Each hull of a small printed boat carries a rudder bracket at its stern, and this part joins the two; 10 a year, in fresh water. With y aft and z up from the keels, the hull's top is at z 87 and its transom at y 182.5, with bosses behind it for 2.9 mm tapping screws at z 78, 9.7 mm to each side of the rudder's centre line. The bracket, 12 mm wide, hooks over the part from y 168.8 to 191.5 with its underside at z 94, reaches down to z 65 behind, and is held by one more 2.9 mm screw on the centre line at z 78; a blocked rudder pushes sideways with about 50 N at its pin, at y 224.

The sideways push sets the width. 50 N at 41.5 mm behind the transom try to twist the block off; at 26 mm wide it heels on its far edge, 22.7 mm from the loaded screw, which then sees 50 x 41.5 / 22.7 = 91 N. A 19 mm screw, with 8.5 mm of its length in the hull, should hold that; a pull test will show. The bracket's single screw has the harder task: the push acts 32.5 mm behind its seat, and the bracket heels on its own edge, only 6 mm from the screw, which sees 50 x 32.5 / 6 = 271 N until the hook has taken up its 0.2 mm of play. It has at most 9 mm of PLA to grip, so the pull test must cover this screw too, at 271 N.

The section is an angle. Its top lies on the hull and gives the hook a front edge at y 169; its leg runs down the transom to z 65 and backs the whole bracket. A seat 12.4 mm wide and 1.5 mm deep keeps the bracket from turning on its single screw, for which there is a 2.3 mm pilot hole between the two 3.4 mm clearance holes.

PLA, printed standing on its top with the leg upward, so the angle needs no support.

The model, in FreeCAD:

```python
"""Stern block. Its origin lies on the rudder's centre line."""

import FreeCAD as App
import Part
from FreeCAD import Vector

SIDES = (1, -1)  # port, starboard
FORE = Vector(0, -1, 0)
M3_CLEAR = 3.4
PILOT = 2.3
PUSH_FIT = 0.2
STERN_Y = 182.5
HULL_TOP = 87
BLOCK_W, BLOCK_Y, BLOCK_L, BLOCK_H = 26, 169, 24, 7
BLOCK_Z, BLOCK_SEAT, BLOCK_SCREW_X, BLOCK_SCREW_Z = 65, 1.5, 9.7, 78  # leg behind the transom
BLOCK_AFT = BLOCK_Y + BLOCK_L
ARM_W = 12


def block(x0, x1, y0, y1, z0, z1):
    """A box between its six faces."""
    return Part.makeBox(abs(x1 - x0), abs(y1 - y0), abs(z1 - z0), Vector(min(x0, x1), min(y0, y1), min(z0, z1)))


def peg(x, y, z, toward, d, length):
    """A cylinder from a point."""
    return Part.makeCylinder(d / 2, length, Vector(x, y, z), toward)


profile = [(BLOCK_Y, HULL_TOP), (STERN_Y, HULL_TOP), (STERN_Y, BLOCK_Z), (BLOCK_AFT, BLOCK_Z),
           (BLOCK_AFT, HULL_TOP + BLOCK_H), (BLOCK_Y, HULL_TOP + BLOCK_H)]
points = [Vector(-BLOCK_W / 2, y, z) for y, z in profile]
stern_block = Part.Face(Part.makePolygon(points + points[:1])).extrude(Vector(BLOCK_W, 0, 0))
seat = ARM_W / 2 + PUSH_FIT
stern_block = stern_block.cut(block(-seat, seat, BLOCK_AFT - BLOCK_SEAT, BLOCK_AFT, BLOCK_Z, HULL_TOP + BLOCK_H))  # seat for the bracket
stern_block = stern_block.cut(peg(0, BLOCK_AFT, BLOCK_SCREW_Z, FORE, PILOT, BLOCK_AFT - STERN_Y))
for s in SIDES:
    stern_block = stern_block.cut(peg(s * BLOCK_SCREW_X, BLOCK_AFT, BLOCK_SCREW_Z, FORE, M3_CLEAR, BLOCK_AFT - STERN_Y))

result = stern_block.removeSplitter()
Part.show(result)
```
